This part stands on top of a vertical lift's tube and carries the motor above the ball screw. Heights count from the thrust bearing's housing, which has a 27.96 spigot 2 high and four M3 screws on a 35 circle that enter 6 mm.

The tube is 52 outside and 43 inside, ends at 30, and has two opposite countersunk holes for M4 at 6. The motor has a 16.96 spigot 1.5 long, four M2.5 threads on a 22 circle and an 8 mm shaft standing 11 out. A bellows coupling, 16 x 20, joins it to the screw, whose end is cut to suit; its lower clamp screw is tightened last.

Beside the tube an energy chain reaches up to 28.5. Two cable plugs hang beside the motor, ending 8 above its front face, and their cables need at least 60 to bend into the chain. The screw's force is up to 1,020 N either way. Make 120 a year.

The cables set the length. At 96 the plugs end 96 + 8 - 28.5 = 75.5 above the chain, enough for the bend.

It is turned from 6061 bar. The lower 30 mm, at 42.96, slips into the tube, and a collar of 57 x 12 sits on the tube's end. The collar carries the hanging load; an upward push goes through two radial M4 screws, about 510 N each.

A 28 bore runs up from below. It centres the bearing housing and gives the coupling room. It stops 4 short of the top, and that floor holds the motor: a 17 hole takes its spigot, and four M2.5 screws go in from inside, where their heads just fit within the bore.

An 8.5 hole through the wall, 17 below the top, lets a key reach the coupling's lower clamp once everything is closed.

The part in CadQuery (millimetres):

```python
"""Lift coupling housing."""

import math
import cadquery as cq

BUSH_END = 67
BUMPER_T = 5
PISTON_T = 8
NUT_L = 31
LIFT_STROKE = 100
THRUST_L = 18
RETAINER_T = 6
LANTERN_BORE = 28
LIFT_HOME = BUSH_END + BUMPER_T + LIFT_STROKE
HOME_TO_THRUST = PISTON_T + NUT_L + BUMPER_T + RETAINER_T + THRUST_L
LIFT_THRUST = LIFT_HOME + HOME_TO_THRUST
LIFT_LANTERN_L = 96
COLLAR_D = 57
COLLAR_T = 12
LIFT_TUBE_END = 270
MOTOR_D = 43
MOTOR_PILOT = 17
FIT = 0.04  # slip fit, taken off the shaft
LEAD_IN = 0.5

# Thrust screws, M3 x 30
THRUST_M, THRUST_PITCH, THRUST_SCREW_L = 3, 0.5, 30
THRUST_PCD = 35
# Tube screws, M4
TUBE_M, TUBE_Z = 4, 6
# Motor screws, M2.5
MOTOR_CLEARANCE, MOTOR_GRIP = 2.9, 4
MOTOR_PCD = 22

spigot = LIFT_TUBE_END - LIFT_THRUST
collar_end = spigot + COLLAR_T
body_r = (MOTOR_D - FIT) / 2
collar_r = COLLAR_D / 2
bore_r = LANTERN_BORE / 2
pilot_r = MOTOR_PILOT / 2
web = LIFT_LANTERN_L - MOTOR_GRIP

# Turned body, with a lead-in on the open edges
housing = (
    cq.Workplane("XZ")
    .polyline([
        (body_r - LEAD_IN, 0),
        (body_r, LEAD_IN),
        (body_r, spigot),
        (collar_r - LEAD_IN, spigot),
        (collar_r, spigot + LEAD_IN),
        (collar_r, collar_end - LEAD_IN),
        (collar_r - LEAD_IN, collar_end),
        (body_r, collar_end),
        (body_r, LIFT_LANTERN_L - LEAD_IN),
        (body_r - LEAD_IN, LIFT_LANTERN_L),
        (pilot_r + LEAD_IN, LIFT_LANTERN_L),
        (pilot_r, LIFT_LANTERN_L - LEAD_IN),
        (pilot_r, web + LEAD_IN),
        (pilot_r + LEAD_IN, web),
        (bore_r, web),
        (bore_r, LEAD_IN),
        (bore_r + LEAD_IN, 0),
    ])
    .close()
    .revolve(360, (0, 0, 0), (0, 1, 0))
)

# Clearance holes for the motor screws
motor_holes = (
    cq.Workplane("XY", origin=(0, 0, LIFT_LANTERN_L))
    .polarArray(MOTOR_PCD / 2, 45, 360, 4)
    .circle(MOTOR_CLEARANCE / 2)
    .extrude(-MOTOR_GRIP)
)

# Blind tapped holes for the thrust screws, with their core drill
thread_depth = math.ceil(THRUST_SCREW_L - (THRUST_L + RETAINER_T) + 1.5 * THRUST_PITCH)
core_depth = thread_depth + math.ceil(2 * THRUST_PITCH)
thrust_threads = (
    cq.Workplane("XY")
    .polarArray(THRUST_PCD / 2, 45, 360, 4)
    .circle(THRUST_M / 2)
    .extrude(thread_depth)
)
thrust_cores = (
    cq.Workplane("XY")
    .polarArray(THRUST_PCD / 2, 45, 360, 4)
    .circle((THRUST_M - THRUST_PITCH) / 2)
    .extrude(core_depth)
)

# Tapped holes for the tube screws, through both walls
tube_holes = (
    cq.Workplane("XZ", origin=(0, 0, TUBE_Z))
    .circle(TUBE_M / 2)
    .extrude(MOTOR_D / 2, both=True)
)

# for the coupling's key
key_hole = (
    cq.Workplane("YZ", origin=(MOTOR_D / 2, 0, LIFT_LANTERN_L - 17))
    .circle(8.5 / 2)
    .extrude(-9)
)

result = (
    housing
    .cut(motor_holes)
    .cut(thrust_threads)
    .cut(thrust_cores)
    .cut(tube_holes)
    .cut(key_hole)
)
```
